In a servo's gear train, this pinion takes 87 mN m from a wheel fixed to it and drives a 32-tooth steel wheel of module 0.3, profile shift −0.5, at 6.15 mm centre distance and 32:9 reduction. It runs in grease on a pin of 0.994 mm, whose ends slide in the bushes, at up to 1,800 rpm. Heights are from the face of the bush below it: its own wheel's crown, which it is pressed into from above, spans 0.1 to 1.4 mm; the driven wheel spans 2.1 to 3.9 mm; the upper bush begins at 3.95 mm. The tooth force reaches 65 N in either direction, and 10,000 pinions are used each year.

The tooth force on a 1.8 mm face gives 65 / (1.8 × 0.3) = 120 MPa before the form factor, so the pinion is case-hardened steel, turned, reamed and hobbed from end to end.

Nine teeth would be undercut without correction; a profile shift of +0.5 avoids it and matches the wheel's −0.5. The tip diameter is 3.51 mm and the root 2.25 mm. With a 1.0 mm bore the rim is 0.625 mm, about as deep as the teeth.

The 3.8 mm length fills the space between the bushes less 0.15 mm. Its lower 1.3 mm is a stub with the same teeth cut down to 2.85 mm, so the wheel's toothed hole takes the torque by form, and the full teeth above make a shoulder for the press.

Pressing closes the bore a little. It is therefore 0.01 mm wider under the stub and for 0.5 mm beyond, leaving a 1.9 mm land to run on the pin.

The part in CadQuery (millimetres):

```python
"""Second pinion. z = 0 is the stub's end, 0.1 above the face of the bush below; heights named _Z are from the servo's base."""

from math import acos, cos, pi, radians, sin, tan
import cadquery as cq

HIGH_SEAM_Z = 16.4
PRESSURE_ANGLE = 20
MODULE, TEETH, SHIFT, ADDENDUM, BACKLASH = 0.3, 9, 0.5, 0.85, 0.012
END_PLAY = 0.05
BREAK = 0.1
PINION_1_LENGTH = 2.5
PINION_3_LENGTH = 5.7
BELL_TOP = 1.3
STUB_DEPTH = 2
BORE_RELIEF, BORE_RELIEF_RUN = 0.01, 0.5  # the wheel's grip closes a pinion's bore, which is wider under the stub and a little past it
SHORT_BORE = 1
BUSH_PROUD = 0.2
HIGH_REBATE = 0.9
DECK_TOP_Z = 17.2
TOWER_TOP_Z = 21.6
DECK_Z = HIGH_SEAM_Z - HIGH_REBATE
BUSH_LENGTH = DECK_TOP_Z + BUSH_PROUD - DECK_Z
GEAR_1_Z = DECK_Z + BUSH_LENGTH + END_PLAY
GEAR_3_TOP_Z = GEAR_1_Z + PINION_1_LENGTH + END_PLAY + PINION_3_LENGTH
PINION_2_Z = TOWER_TOP_Z + BUSH_PROUD + 2 * END_PLAY  # the pinion's lower end, 0.1 above the lower bush
PINION_2_LENGTH = GEAR_3_TOP_Z - PINION_2_Z

pitch_d = MODULE * TEETH
tip_d = MODULE * (TEETH + 2 * (ADDENDUM + SHIFT))
root_d = MODULE * (TEETH + 2 * (SHIFT - 1.25))
stub_d = root_d + STUB_DEPTH * MODULE


def polar(r, angle):
    return r * cos(angle), r * sin(angle)


def tooth_gap(length):
    """The space between two involute teeth, centred on +x."""
    angle = radians(PRESSURE_ANGLE)
    base, root, tip = pitch_d / 2 * cos(angle), root_d / 2, tip_d / 2 + 0.02
    thickness = MODULE * (pi / 2 + 2 * SHIFT * tan(angle)) - BACKLASH

    def half_gap(r):
        roll = acos(min(base / r, 1))
        return pi / TEETH - thickness / pitch_d - (tan(angle) - angle) + (tan(roll) - roll)

    radii = [base + (tip - base) * k / 4 for k in range(5)]
    right = [polar(r, -half_gap(r)) for r in radii]
    left = [polar(r, half_gap(r)) for r in reversed(radii)]
    return (
        cq.Workplane("XY")
        .moveTo(*polar(root, -half_gap(base)))
        .lineTo(*right[0])
        .spline(right[1:], includeCurrent=True)
        .lineTo(tip + MODULE, 0)
        .lineTo(*left[0])
        .spline(left[1:], includeCurrent=True)
        .lineTo(*polar(root, half_gap(base)))
        .threePointArc((root, 0), polar(root, -half_gap(base)))
        .close()
        .extrude(length)
    )


def pinion_profile(length, stub):
    """The blank's outline from the stub's end, as (radius, z)."""
    tip, seat = tip_d / 2, stub_d / 2
    return [
        (seat - BREAK, 0),
        (seat, 2 * BREAK),
        (seat, stub),
        (tip, stub),
        (tip, length - BREAK),
        (tip - BREAK, length),
    ]


length = PINION_2_LENGTH
stub = BELL_TOP
bore = SHORT_BORE

part = (
    cq.Workplane("XZ")
    .polyline([(0, 0), *pinion_profile(length, stub), (0, length)])
    .close()
    .revolve(360, (0, 0, 0), (0, 1, 0))
    .faces(">Z")
    .workplane(origin=(0, 0, 0))
    .cskHole(bore, bore + 2 * BREAK, 90)
    .faces("<Z")
    .workplane(origin=(0, 0, 0))
    .cskHole(bore, bore + 2 * BREAK, 90)
)
part = part.cut(cq.Workplane("XY").circle((bore + BORE_RELIEF) / 2).extrude(stub + BORE_RELIEF_RUN))

gap = tooth_gap(length)
for k in range(TEETH):
    part = part.cut(gap.rotate((0, 0, 0), (0, 0, 1), (k + 0.5) * 360 / TEETH))

result = part
```
